A flood pump vehicle has a dry chain case beside its water tunnel, and this part is the case's floor and inner wall. Measured from the hull's centreline (x), the rear plate's outer face (y) and the ground (z), the tunnel face is at x = 333 and the side plate's inner face at x = 485. The case's underside is at z = 125 and the roof's underside at z = 425. End plates have inner faces at y = 5 and 1,777. The rear one has slots 5.3 x 80.3 centred on x = 335.5, z = 225 and 335. A 50 mm pivot boss passes through the wall at y = 150, z = 247. A motor plate 190 wide is welded to the wall's dry side from z = 136 upward, and brings 13 kN downward. Floodwater presses with up to 10 kPa. From y = 1,330 forward an oil tank takes the tunnel's place: it is welded to the tunnel face, and the wall is its side and must hold 0.3 bar. 60 are needed a year.

The corner between floor and wall is the wettest place in the case, so I make both from one sheet and leave no seam there. The part is 5 mm S235, laser-cut and bent once to a 6 mm inside radius, then welded in and painted with the hull.

Water at 10 kPa on the 300 mm wall, taken as a strip held at both edges, gives 27 MPa. The motor plate's 13 kN over 190 x 5 mm adds 14 MPa directly, while roof and floor hold the plate against tilting. Along the oil tank, well forward of the motor plate, 0.3 bar on the same strip gives 81 MPa, about a third of the steel's 235 MPa yield.

The sheet is 1,772 mm long and fits between the end plates. Two tabs, 80 mm high, reach 5 mm further and end flush in the rear plate's slots, so they set height and position before welding. The pivot hole is 50.3 mm, which lets the boss enter freely and be welded round.

The part in CadQuery (millimetres):

```python
"""Right keel. Floor and inner wall of a chain case."""

import cadquery as cq

PLATE, PLATE_R = 5, 6  # hull plate and its inside bend radius
HULL_X, HULL_L = 490, 1782  # half width; length over the outer faces of the lower end plates
WALL_X = HULL_X - PLATE
KEEL_Z = 125
TUNNEL_X = 333
ROOF_Z = 425
TAB_L = PLATE
KEEL_TABS, KEEL_TAB_W = (225, 335), 80
PORT_Z = 247
PIVOT_Y = 150
PIVOT_BOSS_D = 50

bend = PLATE_R + PLATE

keel = (
    cq.Workplane("XZ", origin=(0, PLATE, 0))
    .moveTo(WALL_X, KEEL_Z)
    .lineTo(TUNNEL_X + bend, KEEL_Z)
    .tangentArcPoint((-bend, bend))
    .lineTo(TUNNEL_X, ROOF_Z)
    .lineTo(TUNNEL_X + PLATE, ROOF_Z)
    .lineTo(TUNNEL_X + PLATE, KEEL_Z + bend)
    .tangentArcPoint((PLATE_R, -PLATE_R))
    .lineTo(WALL_X, KEEL_Z + PLATE)
    .close()
    .extrude(-(HULL_L - 2 * PLATE))
)

tabs = (
    cq.Workplane("XZ", origin=(0, PLATE, 0))
    .pushPoints([(TUNNEL_X + PLATE / 2, z) for z in KEEL_TABS])
    .rect(PLATE, KEEL_TAB_W)
    .extrude(TAB_L)
)

pivot_hole = (
    cq.Workplane("YZ", origin=(TUNNEL_X, PIVOT_Y, PORT_Z))
    .circle((PIVOT_BOSS_D + 0.3) / 2)
    .extrude(PLATE)
)

result = keel.union(tabs).cut(pivot_hole)
```
